Shaft for a 400 W servo motor, 50,000 a year. Positions run rearward from the motor's mounting face.

- Output: 14 h6 with its tip at -30, for a 5 x 5 x 20 key.
- Front bearing 6202 (bore 15) from 2 to 13, held from the front by a 15 x 1 circlip. The bracket's hole there is 15.5.
- Two rotor cores, bore 15, from 23 to 77, slid on from the rear and bonded. A 2 x 2 x 20 key at 50 sets their angle.
- Rear bearing 6001 (bore 12) from 87.5 to 95.5, pressed on from the rear.
- Encoder hub, bore 8, on a shim seated at 96.5. A 2 x 2 x 6 key at 101 and a central M3 screw hold it; the shaft must end before 106.9.

All keys lie in line. Loads are 245 N across at -25, 74 N along either way, and 3.82 N m. The rotor is balanced by removing metal, up to 5000 rpm.

The front bearing and its circlip go on from the front, the cores, rear bearing and encoder hub from the rear, so the diameters fall from a 19.4 mm collar toward both ends. The collar is the shoulder for the front bearing and the stop for the cores, and has metal to drill for balance.

The core seat is 14.98 mm, so the cores slide and take adhesive. Behind it a 14.7 mm neck lets them pass and forms the rear bearing's shoulder. Bearing seats are 15.01 and 12.01 mm for a light press. The stub is 7.99 mm.

The bending moment peaks at the front bearing's middle: 245 x 32.5/332 = 24 MPa. The stress peaks just ahead of it, in the 14.3 mm circlip groove: 245 x 27/287 = 23 MPa, which the groove's sharp corners raise up to five times, to 115 MPa. As the shaft turns, this load alternates; machined C45 bar stands about 220 MPa of that, so it holds with a factor of about two, and it turns and grinds well. The three keyways are milled in line in one set-up, which fixes the magnets' and the encoder's angle to the output key. The output keyway runs out at the tip, and the seats are ground.

The model, in build123d:

```python
"""Shaft."""

import math
from build123d import *

LEAD_IN = 0.4
M3 = 3
TAP_PAST = 1  # thread beyond a screw's tip
FRONT_BEARING, FRONT_BEARING_Z = (15, 35, 11, 21.4), 2  # 6202: bore, outside, width, inner ring
STACK_Z = 23
STACK = 54
SHAFT_D, SHAFT_OUT, SHAFT_STEP_Z = 13.995, 30, -2.6  # 14 h6
KEYWAY_DEPTH = 3
KEYWAY_L = 22.5
KEYWAY_W, CENTRE_D = 4.98, 2.4  # keyway 5 N9
BEARING_GRIP, CORE_PLAY = 0.01, 0.02  # the cores slide on, keyed and bonded
SMALL_KEY = 2
CORE_KEY_L = 20
HUB_KEY_L = 6
SMALL_KEYWAY = (1.98, 1.2)
CIRCLIP_GROOVE_D = 14.3
CIRCLIP_GROOVE_W = 1.1
COLLAR_D = 19.4
CORE_BORE = 15
NECK_D = 14.7
REAR_BEARING, REAR_BEARING_Z = (12, 28, 8, 17.1), 87.5  # 6001
STUB_D, STUB_Z, HUB_KEY_Z, SHAFT_END = 7.99, 96.5, 101, 106.5
HUB_SCREW_L = 10
DISC_T = 1
DISC_Z = 109.5
HUB_END = DISC_Z + DISC_T + 0.5


def outline(corners, plane=Plane.XY):
    """A face from its corners (x, y), or (x, y, radius) where they are rounded."""
    points = [Vector(c[0], c[1]) for c in corners]
    runs = [rounded_corner(points[k - 1], points[k], points[(k + 1) % len(points)], c[2]) if len(c) == 3 else [points[k]] for k, c in enumerate(corners)]
    with BuildSketch(plane) as face:
        with BuildLine():
            for run, following in zip(runs, runs[1:] + runs[:1]):
                if len(run) == 3:
                    ThreePointArc(*run)
                if (following[0] - run[-1]).length > 1e-6:
                    Line(run[-1], following[0])
        make_face()
    return face.sketch


def rounded_corner(before, corner, after, radius):
    """Start, middle and end of the arc that rounds a corner."""
    back, ahead = (before - corner).normalized(), (after - corner).normalized()
    half = math.acos(back.dot(ahead)) / 2
    reach, rise = radius / math.tan(half), radius / math.sin(half) - radius
    return [corner + back * reach, corner + (back + ahead).normalized() * rise, corner + ahead * reach]


def half_section(*corners):
    """The half section (radius, z) of a round feature."""
    return outline(corners, Plane.XZ)


def slope(height, degrees):
    return height * math.tan(math.radians(degrees))


FRONT_BEARING_END = FRONT_BEARING_Z + FRONT_BEARING[2]
SHAFT_THREAD = HUB_SCREW_L - (HUB_END - SHAFT_END) + TAP_PAST
SHAFT_STEPS = [(SHAFT_D, -SHAFT_OUT), (FRONT_BEARING[0] + BEARING_GRIP, SHAFT_STEP_Z), (COLLAR_D, FRONT_BEARING_END), (CORE_BORE - CORE_PLAY, STACK_Z),
               (NECK_D, STACK_Z + STACK), (REAR_BEARING[0] + BEARING_GRIP, REAR_BEARING_Z), (STUB_D, STUB_Z)]  # diameter, and where it begins
SMALL_KEYS = [(CORE_BORE - CORE_PLAY, STACK_Z + STACK / 2, CORE_KEY_L), (STUB_D, HUB_KEY_Z, HUB_KEY_L)]  # seat, middle, length; in line with the output key


def shaft_profile(steps=SHAFT_STEPS):
    """Radius and z of each corner from the tip to the rear end, with a lead-in at each step."""
    corners, before = [], 0
    for d, z in [*steps, (0, SHAFT_END)]:
        r, rise = d / 2, abs(d - before) / 2
        edge = LEAD_IN if rise > 2 * LEAD_IN else rise
        corners += [(before / 2, z), (r - edge, z), (r, z + edge)] if d > before else [(before / 2, z - edge), (before / 2 - edge, z), (r, z)]
        before = d
    return [c for c, last in zip(corners, [None, *corners]) if last is None or math.dist(c, last) > 1e-6]


with BuildPart() as shaft:
    revolve(half_section(*shaft_profile()), Axis.Z)
    groove = FRONT_BEARING_Z - CIRCLIP_GROOVE_W
    revolve(half_section((CIRCLIP_GROOVE_D / 2, groove), (COLLAR_D, groove), (COLLAR_D, FRONT_BEARING_Z), (CIRCLIP_GROOVE_D / 2, FRONT_BEARING_Z)), Axis.Z, mode=Mode.SUBTRACT)
    revolve(half_section((0, -SHAFT_OUT), (CENTRE_D / 2, -SHAFT_OUT), (0, slope(CENTRE_D / 2, 60) - SHAFT_OUT)), Axis.Z, mode=Mode.SUBTRACT)  # centre hole
    with BuildSketch(Plane.XZ.offset(SHAFT_D / 2 - KEYWAY_DEPTH)), Locations((0, -SHAFT_OUT)):
        SlotOverall(2 * KEYWAY_L, KEYWAY_W, rotation=90)
    extrude(amount=KEYWAY_DEPTH, mode=Mode.SUBTRACT)
    for d, z, length in SMALL_KEYS:  # these clock the cores and the disc hub
        with BuildSketch(Plane.XZ.offset(d / 2 - SMALL_KEYWAY[1])), Locations((0, z)):
            SlotOverall(length, SMALL_KEYWAY[0], rotation=90)
        extrude(amount=SMALL_KEY, mode=Mode.SUBTRACT)
    with BuildSketch(Plane.XY.offset(SHAFT_END)):
        Circle(M3 / 2)
    extrude(amount=-SHAFT_THREAD, mode=Mode.SUBTRACT)  # M3 for the disc hub

result = shaft.part
```
